- **Job:** guide six endless circuits of 25 balls, 1.8 mm in diameter, inside a linear bushing, and keep the balls in when the shaft is out.
- **Shaft:** 10 mm, through the centre. Ten balls per circuit touch it, at 5.9 mm radius, along the middle 18 mm.
- **Steel sleeve around it:** six lands at 13.6 mm diameter, 60° apart. Measured from a loaded row, the land runs from -14° to +6°. An arc then rises to a 14.8 mm channel at 28°, which ends at 44° in a steep flank, parallel to the 25° ray and 2.4 mm from it.
- **Stop rings:** inner faces ±12.15 mm from mid-length, bore 13.8 mm; each can shift 0.1 mm outward.
- **Seal backs:** ±12.75 mm; nothing may press on them.
- **Load:** no radial load; about 2 N of ball drag lengthwise.
- **Conditions:** grease, -10 to +70 °C.
- **Quantity:** 200,000 a year.

With only 2 N to carry and balls sliding through it, the cage can be acetal, injection moulded in one piece.

- Six lobes follow the sleeve's channels with 0.05 mm of play a side, which stops rotation.
- The body is 24.2 mm long, 0.1 mm less than the space between the rings. Noses of 12.8 mm diameter reach through the rings to 25 mm overall and back the walls of the turns.
- Each oval track has a round seat 1.95 mm across. Its return row lies at 6.425 mm radius, so those balls clear the shaft.
- A slot 1.25 to 1.34 mm wide opens each loaded row to the shaft and is too narrow for a ball to drop through. It narrows round the turns and lifts the balls onto a floor.
- Four mould slides draw six tracks, so the track walls flare 31°.
- The bore tapers 0.5° from both ends to 10.2 mm, for the core pins.
- A pocket 0.6 mm deep sinks the gate's stub clear of the seal.

CAD program (CadQuery, mm):

```python
"""Cage. With stock, it is that much fuller on outside, bore and tracks."""

from math import acos, cos, degrees, hypot, radians, sin, tan
import cadquery as cq


def polar(radius, angle):
    return cq.Vector(radius * cos(radians(angle)), radius * sin(radians(angle)), 0)


SHAFT_D = 10  # LM10 rod, g6
BALL_D = 1.8  # ISO 3290 grade 10
LENGTH = 29
RECESS_L = 2.35
LAND_D = SHAFT_D + 2 * BALL_D
CHANNEL_D, CHANNEL_FILLET = 14.8, 0.4  # over the return rows
ROOF_TOP, ROOF_R = 6.95, 15  # the arc from land to channel that roofs the turns
LAND_EDGE = 0.7  # from the loaded row to the bevel up to the roof
KEY_ANGLE, KEY_OFFSET = 25, 2.4  # the channel's steep flank, which keys the cage
SEAT_Z = LENGTH / 2 - RECESS_L
CIRCUITS = 6
TURN_R = 1.6
TURN_RISE = 5  # lifts the balls off the shaft
STRAIGHT = 18.4  # leaves about 0.7 of a ball of free room in each circuit
TRACK_W = BALL_D + 0.15
ROW_R, RETURN_R = (SHAFT_D + BALL_D) / 2, (CHANNEL_D - TRACK_W) / 2
RETURN_ANGLE = degrees(acos((ROW_R**2 + RETURN_R**2 - (2 * TURN_R)**2) / (2 * ROW_R * RETURN_R)))
LOADED_ROW, RETURN_ROW = polar(ROW_R, 0), polar(RETURN_R, RETURN_ANGLE)
OVAL = cq.Location(
    cq.Plane((LOADED_ROW + RETURN_ROW) * 0.5, (0, 0, 1), (RETURN_ROW - LOADED_ROW).cross(cq.Vector(0, 0, 1)))
)
TURN = (
    cq.Location((STRAIGHT / 2, 0, 0))
    * cq.Location((0, 0, 0), (0, 1, 0), -TURN_RISE)
    * cq.Location((0, 0, 0), (1, 0, 0), 180)
)
CAGE_PLAY = 0.05  # a side, to the sleeve: less than the balls have in their tracks
CAGE_END_PLAY = 0.1  # the rings give way 0.2 more in their grooves, room to grow at 80 C
BODY_L = 2 * SEAT_Z - CAGE_END_PLAY
NOSE_D, CAGE_L = 12.8, 25  # the ends reach through the rings and back the turns' walls
CAGE_BORE, CAGE_DRAFT = 10.2, 0.5  # narrowest in the middle
BORE_CHAMFER = 0.2  # leads the rod in
TRACK_DRAFT = 4  # of the walls at a turn's apex
TRACK_FLARE = 31
DIVIDER_H = 0.2  # the wall between the rows, above the loaded balls' middle
SLOT_DRAFT, SLOT_FLARE = 16, 26  # the slot's flanks meet the bore in blunt lips, 1.25 to 1.45 apart
SLOT_INSET, SLOT_DEPTH = 0.01, 1.2  # the flanks start just within the seat, and run through the bore
SCOOP_ANGLE, SCOOP_INSET = 150, 0.15  # the slot narrows round each turn and lifts the balls onto the floor
GATE_X, POCKET_W, POCKET_DEPTH = -1.5, 2, 0.6  # a pocket over a rib sinks the gate's stub clear of the seal


def bore_section(play=0):
    """Lands and the lobes between them; with play, the outline of the cage that they key."""
    bevel = cq.Vector(LAND_D / 2, LAND_EDGE, 0) + polar(play, 135)
    flank = polar(KEY_OFFSET - play, KEY_ANGLE + 90)
    bevel_foot = bevel - polar(1, 45)
    outline = [
        bevel_foot,
        bevel + polar(SHAFT_D / 2, 45),
        flank + polar(SHAFT_D, KEY_ANGLE),
        flank + polar(SHAFT_D / 2, KEY_ANGLE),
        bevel_foot,
    ]
    lobe = (
        cq.Sketch()
        .circle(CHANNEL_D / 2 - play)
        .push([(ROOF_TOP - ROOF_R, 0)])
        .circle(ROOF_R - play, mode="i")
        .reset()
        .polygon([(p.x, p.y) for p in outline], mode="i")
        .vertices(">Y")
        .fillet(CHANNEL_FILLET - play)
        .reset()
    )
    section = cq.Sketch().circle(LAND_D / 2 - play)
    for i in range(CIRCUITS):
        section = section.face(lobe, angle=i * 360 / CIRCUITS)
    return section.clean()


def across_turn(angle):
    """The plane across the track that far round a turn, with its origin on the balls' path and its X outward."""
    centre = OVAL * TURN * cq.Location((0, 0, 0), (0, 0, 1), angle) * cq.Location((0, -TURN_R, 0))
    return cq.Plane(centre.toTuple()[0], (1, 0, 0), (0, sin(radians(angle)), cos(radians(angle))))


def track_section(angle, stock):
    """A round seat that cups the ball on both sides, and two walls above it; the inner keeps its flare round the turn, so that the slides draw."""
    radius, flare = TRACK_W / 2 - stock, hypot(TRACK_DRAFT, TRACK_FLARE * cos(radians(angle)))
    rim = polar(radius, 90 + flare / 2)
    inner = rim + polar(TRACK_W / 2, TRACK_FLARE)
    outer = rim + polar(TRACK_W / 2, flare) * 3
    return (
        cq.Workplane(across_turn(angle))
        .moveTo(rim.x, rim.y)
        .threePointArc((-radius, 0), (rim.x, -rim.y))
        .lineTo(outer.x, -outer.y)
        .lineTo(inner.x, inner.y)
        .close()
        .val()
    )


def slot_section(angle, stock):
    """The tapered opening from the seat to the bore; round the turn it leans toward the shaft."""
    plane = across_turn(angle)
    outward = cq.Vector(plane.origin.x, plane.origin.y / 2, 0).normalized()
    taper = hypot(SLOT_DRAFT, SLOT_FLARE * cos(radians(angle)))
    corner = polar(TRACK_W / 2 - stock - SLOT_INSET - SCOOP_INSET * (angle / SCOOP_ANGLE)**4, 90 + taper)
    lip_x, lip_y = corner.x - SLOT_DEPTH, corner.y - SLOT_DEPTH * tan(radians(taper))
    return (
        cq.Workplane(cq.Plane(plane.origin, outward, plane.zDir - outward * plane.zDir.dot(outward)))
        .moveTo(corner.x, -corner.y)
        .lineTo(corner.x, corner.y)
        .lineTo(lip_x, lip_y)
        .lineTo(lip_x, -lip_y)
        .close()
        .val()
    )


def ball_track(stock):
    """The room for one circuit: a round-bottomed oval, slotted through to the shaft on its loaded side."""
    seats = [track_section(angle, stock) for angle in range(0, 181, 10)]
    slots = [slot_section(angle, stock) for angle in range(0, SCOOP_ANGLE + 1, 10)]
    track = cq.Workplane(obj=cq.Solid.makeLoft(seats)).union(cq.Workplane(obj=cq.Solid.makeLoft(slots)))
    for end in track.faces("<Z").vals():
        straight = cq.Solid.extrudeLinear(end, cq.Vector(0, 0, -STRAIGHT / 2))
        track = track.union(cq.Workplane(obj=straight))
    opening = (
        cq.Workplane("YZ", origin=(ROW_R + DIVIDER_H, 0, 0))
        .center(TURN_R, 0)
        .slot2D(STRAIGHT + 2 * TURN_R, 2 * TURN_R, 90)
        .extrude(BALL_D)
    )
    return track.mirror("XY", union=True).union(opening)


def cage_bore(stock):
    middle_r, end = CAGE_BORE / 2 - stock, CAGE_L / 2
    end_r = middle_r + end * tan(radians(CAGE_DRAFT))
    return (
        cq.Workplane("XZ")
        .polyline([(0, 0), (middle_r, 0), (end_r, end - BORE_CHAMFER), (end_r + BORE_CHAMFER, end), (0, end)])
        .close()
        .revolve(360, (0, 0, 0), (0, 1, 0))
        .mirror("XY", union=True)
    )


def gate_pocket():
    return cq.Workplane("XY", origin=(GATE_X, 0, CAGE_L / 2 - POCKET_DEPTH)).box(
        POCKET_W, CHANNEL_D / 2, POCKET_DEPTH, centered=(True, False, False)
    )


stock = 0

cage = (
    cq.Workplane("XY")
    .workplane(offset=-BODY_L / 2)
    .placeSketch(bore_section(play=CAGE_PLAY - stock))
    .extrude(BODY_L)
    .union(cq.Workplane("XY").cylinder(CAGE_L, NOSE_D / 2))
    .cut(cage_bore(stock))
    .cut(gate_pocket())
)
track = ball_track(stock)
for i in range(CIRCUITS):
    cage = cage.cut(track.rotate((0, 0, 0), (0, 0, 1), i * 360 / CIRCUITS))

result = cage
```
